- Hidden bone of a robot's fixed left arm; it carries half a serving tray.
- Datum: the shoulder's centre. x is outward, y to the rear, z up.
- Inner end: a clamp with a 25.1 mm bore along x, whose face is at x = -143. A 6 mm stop dowel stands across the bore at x = -183, and a second dowel crosses it at x = -163 to fix the angle.
- Elbow: centre at (0, -68, -96).
- Hand: centre at (0, -362, -96), with a socket that ends 33 mm beyond. Two vertical M4 screws pass at 22 mm before and behind the centre.
- Shells: a hollow ball of 44.5 mm inner radius at the shoulder. Support bushes sit on the arm's bone from 41 to 46 mm inward of the shoulder and from 23 to 28 mm ahead of the elbow; there it must be straight within 0.15 mm.
- Load: up to 110 N down at the hand's centre, 362 mm ahead of the shoulder.
- 100 a year.

The arm turns twice and must hold its angles for years, so I bend it from one S235 tube, 25 × 1.5 mm, and zinc plate it. Welded mitres would add joints at the very places that carry the moment.

The worst bending is at the shoulder: 110 N × 362 mm / 614 mm³ = 65 MPa. The rest of the strength is reserve, but the diameter keeps the tray from sagging much.

Both bends have a 44 mm centreline radius. That is tight for this tube and needs a mandrel. In return the first bend fits inside the shoulder ball. Only its first 3 mm lie in the bush's close-fitting part, where it leaves the straight by 0.1 mm. Between the bends, 51 mm of straight tube remains.

The inner end stops against the first dowel. A 6.1 mm cross hole takes the second, so the hand comes out level without setting. Two 4.5 mm holes take the hand's screws, and the tube ends 32 mm past the hand's centre.

The part in FreeCAD (millimetres):

```python
"""Left arm tube. From the shoulder block through shoulder and elbow into the hand; the origin is the shoulder's middle."""

import FreeCAD as App
import Part
from FreeCAD import Vector
import math

SIDES = (1, -1)  # behind and before the hand's centre
CLEAR = {3: 3.4, 4: 4.5, 5: 5.5, 6: 6.6, 8: 9}  # clearance holes, ISO 273
DOWEL_D = 6
DOWEL_X = 20
DOWEL_HOLE = 6.1
SHOULDER_X = 183
SHOULDER_Z = 882
ELBOW_Y = -68
ELBOW_Z = 786
HAND_Y = -362
HAND_PITCH = 44
TUBE_D = 25
TUBE_WALL = 1.5
TUBE_BEND = 44
TUBE_START = DOWEL_D / 2
TUBE_PAST = 32


def bend(before, corner, after):
    """Start, middle and end of the arc that rounds a corner of the tube's centre line."""
    u = (before - corner).normalize()
    v = (after - corner).normalize()
    half = u.getAngle(v) / 2
    reach = TUBE_BEND / math.tan(half)
    middle = (u + v).normalize() * (TUBE_BEND / math.sin(half) - TUBE_BEND)
    return corner + u * reach, corner + middle, corner + v * reach


drop = ELBOW_Z - SHOULDER_Z
start = Vector(TUBE_START - SHOULDER_X, 0, 0)
shoulder = Vector(0, 0, 0)
elbow = Vector(0, ELBOW_Y, drop)
end = Vector(0, HAND_Y - TUBE_PAST, drop)

a1, a2, a3 = bend(start, shoulder, elbow)
b1, b2, b3 = bend(shoulder, elbow, end)
path = Part.Wire([
    Part.LineSegment(start, a1).toShape(),
    Part.Arc(a1, a2, a3).toShape(),
    Part.LineSegment(a3, b1).toShape(),
    Part.Arc(b1, b2, b3).toShape(),
    Part.LineSegment(b3, end).toShape(),
])

outer, inner = [
    path.makePipeShell([Part.Wire([Part.makeCircle(r, start, Vector(1, 0, 0))])], True, False)
    for r in (TUBE_D / 2, TUBE_D / 2 - TUBE_WALL)
]
tube = outer.cut(inner)

bottom = drop - TUBE_D
height = TUBE_D - bottom
for side in SIDES:
    y = HAND_Y + side * HAND_PITCH / 2
    tube = tube.cut(Part.makeCylinder(CLEAR[4] / 2, height, Vector(0, y, bottom)))
tube = tube.cut(Part.makeCylinder(DOWEL_HOLE / 2, height, Vector(DOWEL_X - SHOULDER_X, 0, bottom)))

result = tube
Part.show(result)
```
